Oiled steel panels, 0.8 mm thick, are pinched against a fixed gripping face that wears and must be exchanged without welding. It hangs under a 3 mm steel leg, whose front lies level with the panel's edge and which reaches 11 mm back. The leg has an M3 thread 5.5 mm behind its front. A second leg, turned down at that front, has a guiding slot for the face, 10.2 mm wide, 3 mm long and 2.5 mm deep. The gripping plane lies 3 mm below the leg. From below, the moving jaw presses with up to 132 N near the panel's edge, falling to 85 N at 12 mm in. Panels may arrive with their edge 3 mm high and must still slip under the face. Nothing may stand out of the gripping plane. Yearly need: 24 for new grippers, plus spares.

A strip of 3 mm S235 fills the height between leg and panel. It is 10 mm wide, so the slot holds it straight with 0.2 mm of play and one screw is enough. The screw is countersunk flush, 5 mm from the tail, where the panel never reaches.

The flat is 18.5 mm long, of which 8 mm lie over the panel. With about 100 N at its front end, the strip bends at 100 x 8 / 15 = 53 MPa. Ahead of the flat the nose turns up 35 degrees and lifts its lower edge by more than 5 mm, so a panel 3 mm high is led down.

The blank is cut by laser, bent and countersunk while soft. It is then case-hardened 0.4 mm deep to 56 HRC against wear by the sheet edges.

CAD program (CadQuery, mm):

```python
"""Upper jaw pad. The fixed gripping face, along +x, with a nose turned up to lead the panel in.

x = 0 is the tail, 10.5 mm behind the leg's front. +y is up, y = 0 is the middle of the thickness,
and the gripping face lies at y = -1.5.
"""

import math

import cadquery as cq

SHEET = 3
PAD_SCREW_HEAD = 6.72
PAD_SCREW_HOLE = 3.4
PAD_WIDE = 10
PAD_FLAT, PAD_R, PAD_KICK, PAD_NOSE = 18.5, 6, 35, 7
PAD_SCREW_AT = 5  # from the tail

bend_r = PAD_R + SHEET / 2
kick = math.radians(PAD_KICK)

middle = (
    cq.Workplane("XY")
    .moveTo(0, 0)
    .lineTo(PAD_FLAT, 0)
    .tangentArcPoint((bend_r * math.sin(kick), bend_r * (1 - math.cos(kick))))
    .line(PAD_NOSE * math.cos(kick), PAD_NOSE * math.sin(kick))
    .wire()
)

pad = cq.Workplane("YZ").rect(SHEET, PAD_WIDE).sweep(middle)
pad = (
    pad.copyWorkplane(cq.Workplane("XZ", origin=(PAD_SCREW_AT, -SHEET / 2, 0)))
    .pushPoints([(0, 0)])
    .cskHole(PAD_SCREW_HOLE, PAD_SCREW_HEAD, 90, depth=SHEET)
)

result = pad
```
